Each of the four beech legs of our Empire side table needs a female bust high on its outer face.

Measure from the underside of the square post at the leg's head. Below it the leg drops straight for 82 mm. It is 35 mm wide and 37 mm deep there, with a flat outer face and square corners. The post is 40 mm wide and stands 3 mm further out than that face. An inlaid line crosses the face 89 mm down and must stay visible.

The bust carries nothing, but hands and clothes brush against it, and it is seen from the front and both sides. The leg is varnished before the bust goes on, and it swells a few tenths of a millimetre in a damp season. We need 240 a year, all alike, in heated rooms.

Two hundred and forty identical figures with hair, face and drapery call for a casting, not carving. I choose brass, cast by lost wax, then polished, patinated and lacquered.

The bust is 40 mm wide, to match the post, and 77 mm high, so it fills the straight part of the leg but for 5 mm under the post. The face stands about 18 mm out.

It straddles the leg, so its sides look finished too. The saddle is 36 mm wide, 0.5 mm clear each side for swelling and varnish. The cheeks reach 18 mm back and are 2 mm thick, or 1.4 mm under the shallow flutes.

Two rounded hollows, 9 mm deep, behind head and breast save metal and thin the heaviest places, where a casting would shrink. A 2 mm hole runs through both cheeks, 9 mm behind the leg's face, for a small nail from each side. No fixing then shows on the front.

The model, in FreeCAD:

```python
"""Bust. The origin is at its foot, on the middle of the leg's outer face, 82 mm below the post; x runs outward, z up."""

import FreeCAD as App
import Part
from FreeCAD import Vector
from math import exp, hypot, pi, sin

NECK_W = 35
BUST_W, BUST_H, BUST_PLATE, CHEEK_L, BUST_PIN = 40, 77, 3, 18, (-9, 40)
SADDLE_W, SADDLE_R = NECK_W + 1, 0.5  # it straddles the leg
FLUTES, FLUTE_R, FLUTE_DEPTH, PLINTH_H = (-15, -11, -7, -3), 2.2, 0.6, 4
CORD, CORD_W = [(-16.8, 35), (-1.2, 57)], 1.5
BUST_HOLLOWS = [(59, 20, 28, 9), (16, 30, 24, 9)]  # z, width, height, depth
MASSES = {"head": (0, 57, 13, 17, 15), "hair": (0, 68, 19, 6.5, 16.5), "diadem": (0, 74.5, 21, 3.5, 17.5),
          "braid": (15.5, 50, 3.5, 18, 8), "neck": (0, 38, 7.5, 12, 9), "shoulders": (0, 17, 21, 20, 14.5),
          "breast": (8.5, 15, 10, 10, 17), "girdle": (0, 2, 21, 7, 14)}
FEATURES = {"nose": (0, 56, 1.5, 4, 1.8), "nose tip": (0, 52, 2.3, 1.7, 3), "socket": (5.8, 58.3, 3.6, 2.2, -2.6),
            "eye": (5.8, 58, 2.2, 1, 2), "brow": (6, 61.3, 4, 1, 0.8), "cheek": (6.5, 52, 3.5, 3.5, 0.8),
            "upper lip": (0, 48, 3.2, 0.9, 1.8), "lower lip": (0, 45, 2.5, 0.9, 2.2), "chin": (0, 42, 3.2, 1.5, 2.5),
            "parting": (0, 66, 1.2, 3.5, -1.5), "knot": (0, 11, 3, 5, 2)}
FOLD_PITCH, FOLD_RISE = 4, 0.5
PIN_HOLE = 2


def relief(y, z):
    """How far the bust stands out from the leg at y, z."""
    y = abs(y)
    rises = {name: rise * max(1 - ((y - y0) / w) ** 2 - ((z - z0) / h) ** 2, 0) ** 0.4 for name, (y0, z0, w, h, rise) in MASSES.items()}
    name = max(rises, key=rises.get)
    drape = hypot(1.2 * y, z - 36)
    across = {"hair": z - 0.45 * y, "braid": z + 0.6 * y, "girdle": z}.get(name, drape if drape > 16 and z < 33 else 0)
    folds = FOLD_RISE * sin(2 * pi * across / FOLD_PITCH)
    features = sum(rise * exp(-((y - y0) / w) ** 2 - ((z - z0) / h) ** 2) for y0, z0, w, h, rise in FEATURES.values())
    return max(rises[name] + folds + features, BUST_PLATE)


# The finest chasing of hair and dress is left to the hand
across, flat = [float(y) for y in range(-21, 22)], 100  # lofted flat and then raised, so that the loft does not bulge
sections = []
for z in range(-1, BUST_H + 2):
    rises = [sum(relief(y + a, z + b) for a in (-0.3, 0.3) for b in (-0.3, 0.3)) / 4 for y in across]
    points = [Vector(x / flat, y, z) for x, y in zip(rises, across)]
    front = Part.BSplineCurve()
    front.interpolate(Points=points, Parameters=across)
    back = Part.makePolygon([points[-1], Vector(-1, across[-1], z), Vector(-1, across[0], z), points[0]])
    sections.append(Part.Wire([front.toShape()] + back.Edges))
raised = Part.makeLoft(sections, True, False, False, 8).transformGeometry(
    App.Matrix(flat, 0, 0, 0, 0, 1, 0, 0, 0, 0, 1, 0, 0, 0, 0, 1)
)

saddle = Part.makeBox(2 * CHEEK_L, SADDLE_W, BUST_H, Vector(-2 * CHEEK_L, -SADDLE_W / 2, 0))
upright = [e for e in saddle.Edges if abs(e.tangentAt(e.FirstParameter).z) > 0.99]
saddle = saddle.makeFillet(SADDLE_R, upright)
bust = Part.makeBox(3 * CHEEK_L, BUST_W, BUST_H, Vector(-CHEEK_L, -BUST_W / 2, 0)).cut(saddle)

for z, width, height, depth in BUST_HOLLOWS:
    hollow = Part.makeBox(2 * depth, width, height, Vector(-depth, -width / 2, z - height / 2))
    bust = bust.cut(hollow.makeFillet(depth - 1, hollow.Edges))

(x0, z0), (x1, z1) = CORD
for side in (1, -1):
    # the flutes stop at the cord, which lies flush with the cheek
    y = side * BUST_W / 2 - 2 * FLUTE_DEPTH
    start, end = Vector(x0, y, z0), Vector(x1, y, z1)
    along = (end - start).normalize() * (CORD_W / 2)
    aside = along.cross(Vector(0, 1, 0))
    outline = Part.Wire([
        Part.LineSegment(start + aside, end + aside).toShape(),
        Part.Arc(end + aside, end + along, end - aside).toShape(),
        Part.LineSegment(end - aside, start - aside).toShape(),
        Part.Arc(start - aside, start - along, start + aside).toShape(),
    ])
    cord = Part.Face(outline).extrude(Vector(0, 4 * FLUTE_DEPTH, 0))
    for x in FLUTES:
        flute = Part.makeCylinder(
            FLUTE_R,
            BUST_H - 1.5 * PLINTH_H,
            Vector(x, side * (BUST_W / 2 + FLUTE_R - FLUTE_DEPTH), PLINTH_H),
        )
        bust = bust.cut(flute.cut(cord))

pin = Part.makeCylinder(PIN_HOLE / 2, 2 * BUST_W, Vector(BUST_PIN[0], -BUST_W, BUST_PIN[1]), Vector(0, 1, 0))

result = bust.cut(pin).common(raised)
Part.show(result)
```
